The camera of a small quadcopter sits in a two-part case under its belly. You design the lower part; 100,000 a year.

Datum: centre of the parting plane, with the lens toward -y. The upper part's outline is 21 x 32 mm with 4 mm corners. It has 3.2 mm bosses at (±6, 2), ending at the parting plane, with 1.1 mm pilots 4.3 mm deep for 1.4 x 6 mm screws driven from below.

The camera's board, 18 x 26 mm and 0.8 mm thick, lies just under the parting plane, centred at y = 1.5, and must be clamped. Its holes line up with the bosses. A 12 x 8 mm radio shield at y = 9.5 reaches 2.8 mm down. The module gives off up to 0.9 W. The 6 mm lens barrel points 15 degrees down, leaves through the front wall centred 0.65 mm below the parting plane, and reaches 3.8 mm down.

Grass brushes past; stay within 10 mm of depth.

The barrel sets the depth: it needs 3.8 mm, so the tray is 6 mm deep outside and 4.9 mm inside. It is injection-moulded ABS with a 1.1 mm wall, stiff enough to hold the board and lens still. The outline follows the upper part, and the bottom edge has a 3 mm round so that grass slides off.

Two posts end 0.8 mm below the parting plane. They clamp the board against the upper bosses, so it needs no screws of its own. The case screws sit in 3 mm wells with 1.4 mm of plastic under their heads, which leaves 3.8 mm of thread in the bosses.

The lens leaves through a notch of 3.4 mm radius, 0.4 mm more than the barrel's, which leaves room for its tilt. It is level and open toward the parting plane, so it needs no side core and the camera drops in. Three slots of 10 x 1.3 mm under the radio shield let its heat out.

The model, in CadQuery:

```python
"""Camera bottom."""

import math
import cadquery as cq

CORE_DRAFT = 0.6  # on bosses, ribs and bores
SMALL = (1.4, 1.6, 1.1, 2.8, 3)
BOARD_T = 0.8
CASE = (21, 32)
CASE_DOWN = 6
CASE_WALL = 1.1
CASE_R = 4
CAMERA_TILT, BARREL_D, CASE_SEAT = 15, 6, 1.4
CASE_SCREWS = [(6, 2), (-6, 2)]


def tan(degrees):
    return math.tan(math.radians(degrees))


def post(d, z0, z1, at=(0, 0), draft=CORE_DRAFT):
    """A round boss or core pin: d across at z0, and wider by its draft toward z1."""
    height = abs(z1 - z0)
    base, way = cq.Vector(*at, z0), cq.Vector(0, 0, z1 - z0)
    if draft:
        return cq.Workplane(obj=cq.Solid.makeCone(d / 2, d / 2 + height * tan(draft), height, base, way))
    return cq.Workplane(obj=cq.Solid.makeCylinder(d / 2, height, base, way))


def pad(length, width, z0, z1, at=(0, 0), r=0.0, draft=CORE_DRAFT):
    """A rib, block or pocket: length x width at z0, and larger by its draft toward z1."""
    grow = abs(z1 - z0) * tan(draft)
    sections = []
    for z, more in ((z0, 0), (z1, grow)):
        if r >= width / 2:
            section = cq.Sketch().slot(length - width, width + 2 * more)
        else:
            section = cq.Sketch().rect(length + 2 * more, width + 2 * more)
            if r:
                section = section.vertices().fillet(r + more)
        sections.append(section.moved(cq.Location((*at, z))))
    return cq.Workplane("XY").placeSketch(*sections).loft(ruled=True)


# z points out through the lens
LENS_AXIS = cq.Location((0, 3 - CASE[1] / 2, 0), (1, 0, 0), 90 + CAMERA_TILT)


def case_half(wall=0.0):
    """The lower half of the camera case, or its hollow."""
    return (
        pad(CASE[0] - 2 * wall, CASE[1] - 2 * wall, 0, wall - CASE_DOWN, r=CASE_R - wall, draft=-2)
        .faces("<Z")
        .edges()
        .fillet(3 - wall)
    )


def lens_notch():
    """The lower half's share of the opening for the tilted lens: level, and open toward the parting."""
    _, y, z = (LENS_AXIS * cq.Location((0, 0, 2.5))).toTuple()[0]
    r = BARREL_D / 2 + 0.4
    return (
        cq.Workplane("XZ", origin=(0, y, 0))
        .moveTo(-r - 0.05, 0)
        .lineTo(-r, z)
        .threePointArc((0, z - r), (r, z))
        .lineTo(r + 0.05, 0)
        .close()
        .extrude(3, both=True)
        .intersect(pad(4 * r, 4.6, 0, -CASE_DOWN, (0, y), draft=-3))
    )


def case_room():
    """The hollow of the lower case half with the notch for the lens, less its bosses."""
    room = case_half(CASE_WALL).union(lens_notch())
    for at in CASE_SCREWS:
        room = room.cut(post(SMALL[4] + 2, -BOARD_T, -CASE_DOWN, at))
    return room


def case_openings():
    """Screw wells and cooling slots in the lower half of the camera case."""
    return [
        *[post(SMALL[4], -BOARD_T - CASE_SEAT, -CASE_DOWN - 1, at) for at in CASE_SCREWS],
        *[post(SMALL[1], -0.3, -3, at, 0) for at in CASE_SCREWS],
        *[pad(10, 1.3, -CASE_DOWN + CASE_WALL + 0.5, -CASE_DOWN - 1, (0, y), 1.3) for y in (6.5, 9, 11.5)],
    ]


bottom = case_half().cut(case_room())
for opening in case_openings():
    bottom = bottom.cut(opening)

result = bottom
```
